Behind each locating bearing of a shredder, 240 a year in all, an 80 x 100 x 10 mm lip seal needs a holder that keeps gear oil and bearing grease apart and can be drawn out past the shaft's end with the gearbox and bearing housing off, but the gear room shut. Its seat is 134 mm across and 30 mm deep, with a 104 mm hole in the floor, and is split at shaft height, where flange sealant closes the joint; measured from that floor, grease arrives from above at 14 mm, the housing's spigot, bored to 120 mm, ends between 20.5 and 21.5 mm according to its shims, and a circlip in that bore begins at 26.5 mm or more. The shaft's 80 mm sleeve turns in the seal at up to 29.6 rpm, and the joint with the spigot must stay tight at every shim thickness.

A lip seal needs an unbroken seat, which the split plate cannot offer, so the carrier is one turned ring of C45.

Near the floor a groove of 129.2 mm takes a 3 mm O-ring. It has 2.4 mm of height there, a squeeze of a fifth, and stops oil from creeping along the carrier's outside; in the split itself the sealant stops it.

A step at 17 mm faces the spigot across 3.5 to 4.5 mm. A 5 mm O-ring between them is squeezed by 10 to 30%, so any shim leaves it tight. The nose inside that ring is 119.7 mm across, enters the spigot and ends at 26 mm, short of the circlip.

From 11 to 17 mm the outside is reduced to 130 mm. Grease runs round this channel and through two 4 mm holes to the back of the bearing.

Two M6 threads in the nose take the draw screws. They stand 45 degrees from the grease holes, because their drilled cores would otherwise run into them.

The part in OpenSCAD (millimetres):

```openscad
// Locating carrier.

$fn = 192;
eps = 0.01;

SCREW_INSET = 16;  // of the grease port, behind the face into which the seat is sunk
SLEEVE_D = 80;
BEARING_D = 120;
CIRCLIP_T = 4;
HOUSING_D = 134;
CARRIER_THREAD = 6;
CARRIER_THREAD_L = 9;
CARRIER_CIRCLE = 106;
CARRIER_BORE = 92;
SEAT_DEPTH = 30;
CARRIER_L = SEAT_DEPTH - CIRCLIP_T;  // the nose ends short of the circlip's groove by the thickness of the shims, 0.5 to 1.5
BEARING_SEAL = [SLEEVE_D, 100, 10];  // inner diameter, outer diameter, width
GREASE_HOLE_D = 4;
GREASE_HOLE_Z = SEAT_DEPTH - SCREW_INSET;
O_RING_GROOVE = [129.2, 4, 7.6];  // diameter, from, to
GREASE_GROOVE = [130, GREASE_HOLE_Z - 3, GREASE_HOLE_Z + 3];
CARRIER_STEP = GREASE_GROOVE[2];
COARSE_PITCH = 1;  // M6
TAP_DRILL = 5;
CARRIER_HOLES = [45, 225];  // angles on the carrier circle

// What a drill takes away below z = 0; its point lies beyond the depth.
module blind_hole(diameter, depth) {
    rotate_extrude()
        polygon([
            [0, 0], [diameter / 2, 0],
            [diameter / 2, -depth], [0, -depth - 0.3 * diameter]
        ]);
}

// What a blind tapped hole takes away below z = 0: the thread, and the core hole three pitches deeper.
module blind_thread(thread, depth) {
    translate([0, 0, -depth])
        cylinder(d = thread, h = depth + eps);
    blind_hole(TAP_DRILL, depth + 3 * COARSE_PITCH);
}

// Lies behind the housing; its O-ring shuts the seat, and a groove and two holes pass grease to the bearing.
module carrier() {
    rim = HOUSING_D / 2 - 0.04;
    nose = BEARING_D / 2 - 0.15;
    seal = BEARING_SEAL[1] / 2;
    bore = CARRIER_BORE / 2;

    difference() {
        rotate_extrude()
            polygon([
                [seal + 0.5, 0], [rim - 1, 0], [rim, 1],
                // O-ring groove
                [rim, O_RING_GROOVE[1]], [O_RING_GROOVE[0] / 2, O_RING_GROOVE[1]],
                [O_RING_GROOVE[0] / 2, O_RING_GROOVE[2]], [rim, O_RING_GROOVE[2]],
                // grease groove, open towards the nose
                [rim, GREASE_GROOVE[1]], [GREASE_GROOVE[0] / 2, GREASE_GROOVE[1]],
                [GREASE_GROOVE[0] / 2, GREASE_GROOVE[2]],
                // nose
                [nose, CARRIER_STEP], [nose, CARRIER_L - 1], [nose - 1, CARRIER_L],
                // bore and seal seat
                [bore + 1, CARRIER_L], [bore, CARRIER_L - 1], [bore, BEARING_SEAL[2]],
                [seal, BEARING_SEAL[2]], [seal, 1]
            ]);
        translate([0, 0, GREASE_HOLE_Z])
            rotate([90, 0, 0])
                cylinder(d = GREASE_HOLE_D, h = HOUSING_D + 2, center = true);
    }
}

difference() {
    carrier();
    for (angle = CARRIER_HOLES)
        rotate([0, 0, angle])
            translate([CARRIER_CIRCLE / 2, 0, CARRIER_L])
                blind_thread(CARRIER_THREAD, CARRIER_THREAD_L);
}
```
